A slide switch stands loose in a pocket behind a toy's battery bay. We need a plate that keeps it down and lets a child's thumb reach the lever. The factory fits it once and nobody removes it.

Datum: the switch's centre, at the height of the ledge round the pocket. The switch is 6.9 mm fore and aft by 12.7 across, and its top lies 1 below the ledge. The lever is 3 × 4, rises 4 from the switch's top, and sweeps 8 mm across in all. The recess above the ledge is 21.8 wide and ends 6.2 behind the datum; the pocket's mouth, inside the ledge, is 20 wide and ends 5.5 behind. In front, a removable battery cover ends 18.7 ahead; its tab, 6 wide and 1.4 thick, tucks 1.2 under our front edge, so keep that edge flat on the underside. The body is ABS. Annual need: 100,000.

Because it is never removed, the plate needs no screws or clips. I make it in ABS, like the body, so that solvent can weld it to the narrow ledge. It is a 1.5 mm moulded plate, 21.4 wide, from 18.3 ahead of the switch to 6 behind, which leaves 0.4 to the battery cover.

Under it a block of the switch's own outline, 6.9 × 12.7, goes down 1 mm and bears on the switch's top. The window passes through this block, so a frame is left that presses all round the lever.

The window is 5.2 × 11 at the top and narrows at 12° to about 4.1 × 9.9 at the switch. The lever's sweep of 3 × 8 passes freely, a thumb has room, and the slope gives the mould its draft. Two low studs stand beside the window, one at each end of the lever's travel.

The part in OpenSCAD (millimetres):

```openscad
// Switch plate. A frame under its window holds the switch down.
//
// The origin is on the toy's front axle: x runs to the rear, y across, z up. The brief's datum lies at (103, 0, 20.5).

$fn = 96;

WALL = 1.5;
PLAY = 0.2;  // to the recess, on each side
GUM_Z = 22;
LEDGE_Z = 20.5;
RECESS_W = 21.8;
LID_END = 84.3;
SWITCH_X = 103;
SWITCH_Z = 19.5;
SWITCH = [6.9, 12.7, 8];
SWITCH_WINDOW = [5.2, 11];
WINDOW_DRAFT = 12;
STUD_Y = 7.5;
STUD_R = [1.6, 1];  // at the foot and at the tip
STUD_H = 0.7;
SWITCH_ROOM_END = 108.5;
eps = 0.01;

// A rectangle from x0 to x1, centred across.
module span(x0, x1, width) {
    translate([x0, -width / 2])
        square([x1 - x0, width]);
}

// A centred rectangular cutter, of the given size at the top and narrowing downwards.
// It runs past both ends by eps, along the same slopes.
module drafted_window(size, top, bottom, draft) {
    slope = tan(draft);
    upper = [for (s = size) s + 2 * eps * slope];
    lower = [for (s = size) s - 2 * (top - bottom + eps) * slope];
    translate([0, 0, bottom - eps])
        linear_extrude(height = top - bottom + 2 * eps,
                       scale = [upper[0] / lower[0], upper[1] / lower[1]])
            square(lower, center = true);
}

// A conical stud on z = 0, its slope carried on into the plate by eps.
module stud() {
    translate([0, 0, -eps])
        cylinder(h = STUD_H + eps,
                 r1 = STUD_R[0] + eps * (STUD_R[0] - STUD_R[1]) / STUD_H,
                 r2 = STUD_R[1]);
}

module plate() {
    difference() {
        union() {
            translate([0, 0, LEDGE_Z])
                linear_extrude(height = WALL)
                    span(LID_END + 0.4, SWITCH_ROOM_END + 0.5, RECESS_W - 2 * PLAY);
            translate([SWITCH_X - SWITCH[0] / 2, -SWITCH[1] / 2, SWITCH_Z])
                cube([SWITCH[0], SWITCH[1], LEDGE_Z - SWITCH_Z + eps]);
        }
        translate([SWITCH_X, 0, 0])
            drafted_window(SWITCH_WINDOW, GUM_Z, SWITCH_Z, WINDOW_DRAFT);
    }
    for (side = [-1, 1])
        translate([SWITCH_X, side * STUD_Y, GUM_Z])
            stud();
}

plate();
```
